A hanging gripper's gearbox is open at the back. This part closes it and carries the finger servo. Coordinates are x right, y up, z forward, in mm, from the body's datum.

- The box's rim lies at z −9. It runs from y −6.5 to 104 and is 103 wide at most.
- Two arm pins end in 7.6 spigots at (±28.5, 21), with M3 threads. They need support against finger loads.
- Further M3 threads are at (45.5, 38) and (−43, 55).
- The servo's output axis is (−9, 50.8), pointing forward. Its ears have holes on 49.5 × 10 about (1.1, 50.8), front faces at z −24.4. Stall torque is 1.5 N m. A pinion 19 across passes in with it.
- A 36 mm spool at (14, 81) must come out to the rear.
- Two 8.5 posts pass at (−12, 81) and (36.5, 68).
- Rear links pivot on M3 screws at (±45, 0).
- A limit switch's two screw heads, 3.2 across, stand 1.2 behind the rim at (−17.85, 97.7) and (−11.35, 97.7).
- Three small circuit boards need mounting, and leads must pass through.

The box needs a lid that is also a bearing plate. I print it in PETG as a 3 mm plate on its inner face, so that everything on the outside stands upright without supports.

Two blocks, 12.4 mm high, put the servo's ears at their height. Each is about 8 × 18 mm and holds two threaded inserts, which take the stall torque over the 49.5 mm spacing. Bores of 7.9 mm fit over the spigots and hold the arm pins at their free ends.

A 38 mm hatch lets the spool out without removing the plate, and a 20 mm hole does the same for the pinion. The link screws are countersunk from inside, so their heads stay out of the arms' way. Low 3 mm posts carry the boards, and two large holes with eased edges pass the leads. Two 4 mm holes clear the switch's screw heads, so that the plate lies flat on the rim.

The model, in build123d:

```python
"""Rear frame."""

import math
from build123d import *

def turned(point, angle, about=(0, 0)):
    """A point given in a frame that stands at 'about' and is turned by 'angle'."""
    c, s = math.cos(math.radians(angle)), math.sin(math.radians(angle))
    return (about[0] + point[0] * c - point[1] * s, about[1] + point[0] * s + point[1] * c)


def polar(radius, angle, about=(0, 0)):
    return turned((radius, 0), angle, about)


def grid(across, high, about=(0, 0)):
    return [(about[0] + i * across / 2, about[1] + j * high / 2) for j in (-1, 1) for i in (-1, 1)]


def left(point):
    return (-point[0], point[1])


PLAY = 0.3  # beside each moving print, and round each print that is pushed in
PIVOT_PLAY = 0.2  # in the linkage's drilled eyes
LEAD_IN = 0.4
M3_RUN = 3 + PIVOT_PLAY
M3_CLEAR = 3.4
M3_SINK = 6.8
M3_INSERT = 4
INSERT_L = 4
PILOT_20 = 1.6
HALF_DEPTH = 12  # chassis and fingers are 24 deep
PLATE_T = 3
EDGE = 1.2
INSIDE = HALF_DEPTH - PLATE_T
HALF_WIDE, HALF_TOP = 51.5, 29.5
TOP, KNEE, FOOT_R = 104, 49, 6.5
TOP_R, KNEE_R = 8, 12
BOSS_D = 8.5
FRAME_SCREWS = [(45.5, 38), (-43, 55)]
WIRE_HOLES = [((-37, 64), 9), ((41, 51), 11)]
PIVOT = (45, 0)
CRANK = (28.5, 21)  # the right arm pin
SPIGOT_D = 7.6
MODULE = 1.5
SECTOR_TEETH = 38
PINION_TEETH = 9
PINION_SHIFT = 0.25
TOOTH = 360 / SECTOR_TEETH
PINION_ANGLE = 6 * TOOTH
PINION_AT = polar(MODULE * ((SECTOR_TEETH + PINION_TEETH) / 2 + PINION_SHIFT), PINION_ANGLE, left(CRANK))
SERVO_L = 40.4
SERVO_W = 20
SERVO_MID = -10.1
EAR_L = 56.5
EAR_HOLES = grid(49.5, 10, (SERVO_MID, 0))
HORN_REACH = 9.5
SERVO_WINDOW = (SERVO_L + 0.6, SERVO_W + 0.6)
WINCH_AT = (14, 81)
POST_H = 12.4  # under the finger servo's ears
FINGER_MID = turned((SERVO_MID, 0), 180, PINION_AT)
FINGER_EARS = [turned(p, 180, PINION_AT) for p in EAR_HOLES]
FLANGE_D = 36
GUARD_D = FLANGE_D + 1.2  # inside the box's round wall about the spool
HATCH_D = GUARD_D + 0.8
HOLDER_SCREWS = [polar(26, a) for a in (180, -30)]
HOLDER_POSTS = [turned(p, 0, WINCH_AT) for p in HOLDER_SCREWS]
SWITCH_AT = (-14.6, 97.7)
SWITCH_HOLES = [(-3.25, 0), (3.25, 0)]
SWITCH_SCREWS = [turned(p, 0, SWITCH_AT) for p in SWITCH_HOLES]
POST_D = 4.8
MODULE_POST = 3
MODULE_Z = -HALF_DEPTH - MODULE_POST
CONVERTER_AT, CONVERTER_HOLES = (11, 31), [(-8, -6.7), (8, 6.7)]
IMU_AT, IMU_HOLES = (0, 7), grid(20.3, 17.8)
DOWN = (Align.CENTER, Align.CENTER, Align.MAX)


def level(z):
    return Plane.XY.offset(z)


def from_front(points, z):
    return [Pos(*p, z) for p in points]


def from_back(points, z):
    return [Pos(*p, z) * Rot(180, 0, 0) for p in points]


def bore(d, depth, lead=LEAD_IN):
    """The room of a hole with a lead-in, from z = 0 down."""
    with BuildPart() as room:
        with BuildSketch(Plane.XZ):
            Polygon((0, 0), (0, -depth), (d / 2, -depth), (d / 2, -lead), (d / 2 + lead, 0), align=None)
        revolve(axis=Axis.Z)
    return room.part


def body_outline():
    with BuildSketch() as outline:
        side = [(HALF_WIDE, -FOOT_R), (HALF_WIDE, KNEE), (HALF_TOP, TOP)]
        Polygon(*side, *[left(p) for p in reversed(side)], align=None)
        for y, radius in ((-FOOT_R, FOOT_R), (KNEE, KNEE_R), (TOP, TOP_R)):
            fillet(outline.vertices().filter_by_position(Axis.Y, y - 0.01, y + 0.01), radius)
    return outline.sketch


def module_holes():
    """Where the two converters and the inertial board are screwed to the rear frame."""
    return [(at[0] + x, at[1] - y) for at, holes in ((CONVERTER_AT, CONVERTER_HOLES), (left(CONVERTER_AT), CONVERTER_HOLES), (IMU_AT, IMU_HOLES)) for x, y in holes]


with BuildPart() as frame:
    with BuildSketch(level(-HALF_DEPTH)):
        add(body_outline())
    extrude(amount=PLATE_T)
    chamfer(frame.edges().group_by(Axis.Z)[0], EDGE)

    with BuildSketch(level(-HALF_DEPTH)):  # posts for the finger servo
        with Locations(FINGER_MID):
            RectangleRounded(EAR_L + 1, SERVO_W - 2, 2)
            Rectangle(*SERVO_WINDOW, mode=Mode.SUBTRACT)
    extrude(amount=-POST_H)
    with BuildSketch(level(-HALF_DEPTH)):
        with Locations(*module_holes()):
            Circle(POST_D / 2)
    extrude(amount=-MODULE_POST)

    for place, d in WIRE_HOLES:
        with Locations(*from_back([place], -HALF_DEPTH)):
            add(bore(d, PLATE_T, 0.8), mode=Mode.SUBTRACT)
    for places, d in (([WINCH_AT], HATCH_D), ([PINION_AT], 2 * HORN_REACH + 1), (FRAME_SCREWS, M3_CLEAR), (SWITCH_SCREWS, 4)):  # spool and pinion go in from behind
        with Locations(*from_back(places, -HALF_DEPTH)):
            Cylinder(d / 2, PLATE_T, align=DOWN, mode=Mode.SUBTRACT)
    for places, d in (([CRANK, left(CRANK)], SPIGOT_D + PLAY), (HOLDER_POSTS, BOSS_D + 2 * PLAY)):
        with Locations(*from_front(places, -INSIDE)):
            add(bore(d, PLATE_T, 0.3), mode=Mode.SUBTRACT)
    with Locations(*from_front([PIVOT, left(PIVOT)], -INSIDE)):  # countersunk for ISO 10642 M3
        add(bore(M3_RUN, PLATE_T, (M3_SINK - M3_RUN) / 2), mode=Mode.SUBTRACT)
    with Locations(*from_back(FINGER_EARS, -HALF_DEPTH - POST_H)):
        add(bore(M3_INSERT, 2 * INSERT_L, 0.3), mode=Mode.SUBTRACT)
    with Locations(*from_back(module_holes(), MODULE_Z)):
        Cylinder(PILOT_20 / 2, -INSIDE - MODULE_Z, align=DOWN, mode=Mode.SUBTRACT)

result = frame.part
```
